Twenty-seven of these fill the ring of a cageless needle bearing, side by side with about 0.3 mm of gap in all, between a hard raceway of 24.066 mm and a shaft that needs 19.08 mm under them. Measured from the inner face of one end flange, the other flange is 17.8 mm away (17.55 at least), the hard, straight raceway runs from 0.6 to 16.7 mm, and at each flange a collar round the shaft reaches 0.85 mm inward, its outer radius up to 10.15 mm at the root and 10.05 mm at the edge; the collars must keep every roller in when the shaft is out, with 0.2 to 0.5 mm of end float. One roller carries up to 1.2 kN, and under light load spins at up to 12,800 rpm, in gear oil; the shaft may slope by 0.4 mrad, and 13.5 million are needed a year.

Raceway and shaft leave (24.066 - 19.08)/2 = 2.493 mm for the diameter. At 1.2 kN the stress on the shaft is about 1,700 MPa, so I take 100Cr6, hardened through.

To sit behind the collars, each end steps down to a pin, 1.3 mm at its root and 1.1 mm at its tip. On the pitch radius of 10.79 mm, the tip clears the collar by 0.09 mm. The pin is 1.1 mm long, so the 0.7 mm conical shoulder stays clear of the collar's edge. That leaves a 13.7 mm body, which stays on the hard raceway at either end of its float.

Pins and shoulders taper so that they can be formed cold from wire, which suits millions of pieces. The length, 17.35 mm +0 / -0.05, is then ground, because the flanges' own spread uses most of the float allowed.

The body is centreless ground and superfinished. Its last 2.5 mm at each end falls away by 3 microns, against the 2.7 microns that the slope causes there.

CAD program (CadQuery, mm):

```python
"""Roller, along Z with its middle at the origin; with the end float shared equally, the flanges' inner faces are at z = -8.9 and 8.9."""

import math
import cadquery as cq

BORE_D = 19.08  # under the rollers when mounted, for the 3/4 in shaft of ABMA 18.2
WIDTH = 19.05  # of the bearing, over both end flanges, +0 / -0.25
STRIP = 0.8  # thickness of one end flange
RIM = 0.45  # thickness of the other end flange
ROLLERS = 27
RING_GAP = 0.3  # all round the mounted ring, so that neighbours keep each other parallel
BODY_L = 13.7
RELIEF, RELIEF_L, RELIEF_R = 0.003, 1.5, 1000  # the body falls away toward each end, against edge stress
SHOULDER_L, SHOULDER_R = 0.7, 0.2
PIN_ROOT_D, PIN_TIP_D = 1.3, 1.1
PIN_ROOT_R, PIN_EDGE_R = 0.5, 0.1
END_FLOAT = 0.45  # 0.2 to 0.5 over the tolerances of the width and of the rollers' length, +0 / -0.05
CHORD = math.sin(math.pi / ROLLERS)  # from roller to roller, for each mm of pitch diameter
ROLLER_D = round((BORE_D * CHORD - RING_GAP / ROLLERS) / (1 - CHORD), 3)
ROLLER_L = WIDTH - STRIP - RIM - END_FLOAT
BODY = [(ROLLER_D / 2, 0), (ROLLER_D / 2, BODY_L / 2 - RELIEF_L, RELIEF_R), (ROLLER_D / 2 - RELIEF, BODY_L / 2, SHOULDER_R)]
PIN_ROOT = (PIN_ROOT_D / 2, BODY_L / 2 + SHOULDER_L, PIN_ROOT_R)


def section(*corners):
    """A sketch for the XZ plane from its corners: (r, z), or (r, z, radius) where it is rounded."""
    points = [corner[:2] for corner in corners]
    outline = cq.Sketch().polygon(points + points[:1])
    for r, z, radius in (corner for corner in corners if len(corner) == 3):
        outline = outline.reset().vertices(cq.selectors.NearestToPointSelector((r, z, 0))).fillet(radius)
    return outline.reset()


# Half the body, a shoulder and an end pin
roller = (
    cq.Workplane("XZ")
    .placeSketch(section((0, 0), *BODY, PIN_ROOT, (PIN_TIP_D / 2, ROLLER_L / 2, PIN_EDGE_R), (0, ROLLER_L / 2)))
    .revolve(360, (0, 0, 0), (0, 1, 0))
    .mirror("XY", union=True)
)

result = roller
```
